We need a front cover for an outdoor box with 450 V DC inside. It hangs in shade at -20 to 50 °C, must be tight to IP65, and opens 180° by hand without coming off. Positions are mm from the middle of the closing plane: right, up, forward.

The base carries a tongue, 2 mm wide and 3.2 mm high, on a 157.4 × 207.4 mm loop. It must squeeze a foam seal 4.5 mm thick by 30 to 40%. The base's hinge lugs, 6 mm in diameter and 24.5 mm apart, hold 2.5 mm pins at (-87, ±61, 0). Two latches, 24 mm long with 6 mm hubs, turn on 2.5 × 38 mm pins at (85.8, ±59, 4.5) and pull about 20 N each. A 4 mm padlock shackle passes at (87.6, 0).

The breaker's handle sweeps forward to 18.9; the lid may reach 46. Yearly: 20,000.

With 450 V behind it, the lid is moulded in flame-retardant ABS, with 3 mm walls and 1° draft. It is 32 mm deep outside and 29 mm inside, which leaves 10.1 mm over the breaker's handle.

The seal lies in a groove 3.5 mm wide and 6 mm deep. The tongue is guided for 1.5 mm before it meets the foam. Shut, it leaves the foam 6 - 3.2 = 2.8 mm of its 4.5, a squeeze of 38%. The rim is thickened round the groove, with about 2 mm on each side and 2.5 mm over it.

Two 24 mm knuckles are bored 2.75 mm, so they turn freely on the base's pins. The latch lugs are bored 2.48 mm and grip theirs; in the far lug the hole narrows to 1.6 mm, which stops the pin. Slides core these holes. An eye 3 mm thick with a 5 mm hole takes the shackle.

The model, in CadQuery:

```python
"""Lid. Drawn shut, with its flange on z = 0."""

from math import radians, tan
import cadquery as cq

BOX_W, BOX_H, BOX_R = 170, 220, 12
ROOM_W, ROOM_H, ROOM_R = 150, 200, 3
LID_D = 32
WALL = 3
BOX_DRAFT = 1
DRAFT = 0.5
LID_RIM_H = 8.5
SEAL_OUT = 3.7
GASKET_W = 3.5
GROOVE_D = 6
HINGE_X, HINGE_YS, KNUCKLE_D, KNUCKLE_L, LUG_D, LUG_L = -87, (61, -61), 8.5, 24, 6, 7.5
PIN_D = 2.5
PIN_HOLE = 2.48
PLAY = 0.25
PIN_STOP, PIN_PILOT = 18.5, 1.6  # each pin stops on a step in its far lug, so far past its knuckle's middle
LATCH_X = 85.8
LATCH_YS = (59, -59)
LATCH_Z = 4.5
EYE_X, EYE_D, EYE_HOLE = 87.6, 15, 5


def pad(x0, y0, x1, y1, height, r=0, draft=DRAFT):
    """A rectangular rib or pocket that narrows from z = 0 up, or widens if its draft is negative."""
    if draft < 0:
        grow = height * tan(radians(-draft))
        wide = pad(x0 - grow, y0 - grow, x1 + grow, y1 + grow, height, r + grow if r else 0, -draft)
        return wide.mirror("XY").translate((0, 0, height))
    outline = cq.Sketch().rect(x1 - x0, y1 - y0)
    if r:
        outline = outline.vertices().fillet(r)
    return (
        cq.Workplane("XY", origin=((x0 + x1) / 2, (y0 + y1) / 2, 0))
        .placeSketch(outline)
        .extrude(height, taper=draft)
    )


def slab(w, h, height, **more):
    return pad(-w / 2, -h / 2, w / 2, h / 2, height, **more)


def bore(x, z, d, y0, y1):
    """A round hole along y."""
    return cq.Workplane("ZX", origin=(x, y0, z)).circle(d / 2).extrude(y1 - y0)


def room(out, height, draft=BOX_DRAFT):
    """The outline of the box's room, grown by out."""
    return slab(ROOM_W + 2 * out, ROOM_H + 2 * out, height, r=ROOM_R + out, draft=draft)


def seal_ring(width, height):
    return room(SEAL_OUT + width / 2, height).cut(room(SEAL_OUT - width / 2, height, -BOX_DRAFT))


def tub(back):
    """Four walls and a floor, from the rim's level to the outside of the back."""
    outside = room(WALL, back).faces(">Z").edges().fillet(WALL + 1)
    inside = room(0, back - WALL).faces(">Z").edges().fillet(1)
    return outside.cut(inside)


def barrel(d, length):
    half = slab(d + 1, length, d, draft=BOX_DRAFT)
    cylinder = cq.Workplane("XZ").circle(d / 2).extrude(length / 2, both=True)
    return half.union(half.mirror("XY")).intersect(cylinder)


def padlock_eye(height):
    edge = BOX_W / 2
    web = (
        cq.Workplane("XY")
        .polyline([(edge - 1, -12), (edge + 3, -7), (edge + 3, 7), (edge - 1, 12)])
        .close()
        .extrude(height, taper=BOX_DRAFT)
    )
    eye = cq.Workplane("XY", origin=(EYE_X, 0, 0)).circle(EYE_D / 2).extrude(height, taper=BOX_DRAFT)
    return web.union(eye)


GAP = KNUCKLE_L / 2 + PLAY  # half the room between two lugs


def pin_holes(x, z, knuckles):
    holes = bore(x, z, PIN_PILOT, -BOX_H / 2, BOX_H / 2)
    for y in knuckles:
        out = y / abs(y)
        holes = holes.union(bore(x, z, PIN_HOLE, y - out * PIN_STOP, out * BOX_H / 2))
    return holes


def lug_room():
    return barrel(LUG_D + 2 * PLAY, 2 * (GAP + LUG_L + 2 * PLAY))


edge, rim = BOX_W / 2, 7.5
lid = slab(BOX_W, BOX_H, WALL, r=BOX_R, draft=BOX_DRAFT)
for y in LATCH_YS:
    lid = lid.union(pad(edge - 5, y - GAP - LUG_L, edge + 5, y + GAP + LUG_L, LID_RIM_H, r=2.5))
    lid = lid.cut(pad(ROOM_W / 2 + rim - 1, y - GAP, edge + 6, y + GAP, LID_RIM_H, draft=-DRAFT))
for y in HINGE_YS:
    lid = lid.union(pad(-edge, y - GAP - LUG_L, 5 - edge, y + GAP + LUG_L, LID_RIM_H, draft=BOX_DRAFT))
lid = lid.union(room(rim, LID_RIM_H)).cut(room(1, LID_RIM_H))
lid = lid.union(tub(LID_D))
lid = lid.union(padlock_eye(WALL))
lid = lid.cut(cq.Workplane("XY", origin=(EYE_X, 0, 0)).circle(EYE_HOLE / 2).extrude(WALL))
lid = lid.cut(seal_ring(GASKET_W, GROOVE_D))
for y in HINGE_YS:
    lid = lid.cut(lug_room().translate((HINGE_X, y, 0)))
    lid = lid.union(barrel(KNUCKLE_D, KNUCKLE_L).translate((HINGE_X, y, 0)))
lid = lid.cut(bore(HINGE_X, 0, PIN_D + PLAY, -BOX_H / 2, BOX_H / 2))
lid = lid.cut(pin_holes(LATCH_X, LATCH_Z, LATCH_YS))

result = lid
```
